An underwater thruster hangs in a sheet-metal cage below an aluminium bracket, and its 8.5 mm cable leaves through the cage's side in a 16 mm grommet, whose rim stands 1.5 mm out from the wall. The grommet sits at the foot of a slot 12 mm wide and open at the top, so that the cage can drop away and leave the cable in place. The cage hangs on the bracket's M5 studs by holes of 6.6 mm. Measured from the cage's centreline and the bracket's underside, the cage's wall ends at 54 mm, the grommet's axis lies 53 mm down, the bracket's edge is at 75 mm, and the float's side, up which the cable goes on, bulges to 97.5 mm. A part fixed to the bracket must close that slot above the grommet and hold the cable against a tug of 50 N, without chafing it; 100 a year, always under water.

Both jobs lie on one line outward from the cage, so one strip with two bends does them: a tongue down, a flat under the bracket and a leg up. It is laser-cut from 5052-H32, folded, tumbled to round its edges and welded to the bracket; both are then anodised together.

The tongue is 16 mm wide and covers the 12 mm slot. It ends 8 mm above the cable's axis, on the rim of the grommet, and keeps it from rising. A gap of 0.8 mm to the cage's wall lets the cage slide off downward, and leaves 0.7 mm of the rim under the tongue. The cage has 0.8 mm of play each way on its studs, enough to lose that hold, so it must be pushed toward the tongue before its nuts are tightened.

The leg's inner face stands at 100 mm, clear of the float, and rises 31 mm. Two notches of 2 mm radius at 23 mm keep a cable tie from slipping. A downward tug of 50 N, 32 mm beyond the bracket's edge, gives 1.6 N m. At 3 mm thick that is 67 MPa; at 2 mm it would be 150, too much for metal softened by the weld.

CAD program (build123d, mm):

```python
"""Cable stay. Welded under the bracket: its tongue shuts the guard's slot over the grommet, and the lead is tied to its other leg."""

from build123d import *

PORT, STARBOARD = SIDES = (1, -1)  # the strip's two edges, toward +y and -y
FOOT_PAD_H = 53
GUARD_W = 108
GROMMET_D = 16
STAY_L, STAY_W, STAY_H, STAY_T, STAY_R, STAY_GAP = 103, 16, 31, 3, 4, 0.8
TIE_Z, TIE_NOTCH_R = 23, 2
TONGUE_X = (GUARD_W + STAY_T) / 2 + STAY_GAP
STAY_FOLD = [(TONGUE_X, GROMMET_D / 2 - FOOT_PAD_H), (TONGUE_X, -STAY_T / 2), (STAY_L - STAY_T / 2, -STAY_T / 2), (STAY_L - STAY_T / 2, STAY_H)]


def folded(line, thickness, radius):
    """The section of a bent sheet, from the corners of its middle line and its inside radius."""
    with BuildSketch() as section:
        with BuildLine():
            FilletPolyline(line, radius=radius + thickness / 2)
        trace(line_width=thickness)
    return section.sketch


with BuildPart() as stay:
    with BuildSketch(Plane.XZ):
        add(folded(STAY_FOLD, STAY_T, STAY_R))
    extrude(amount=STAY_W / 2, both=True)
    with Locations(Plane.YZ), Locations([(k * STAY_W / 2, TIE_Z) for k in SIDES]):  # waist for the cable tie
        Hole(TIE_NOTCH_R, 2 * STAY_L)

result = stay.part
```
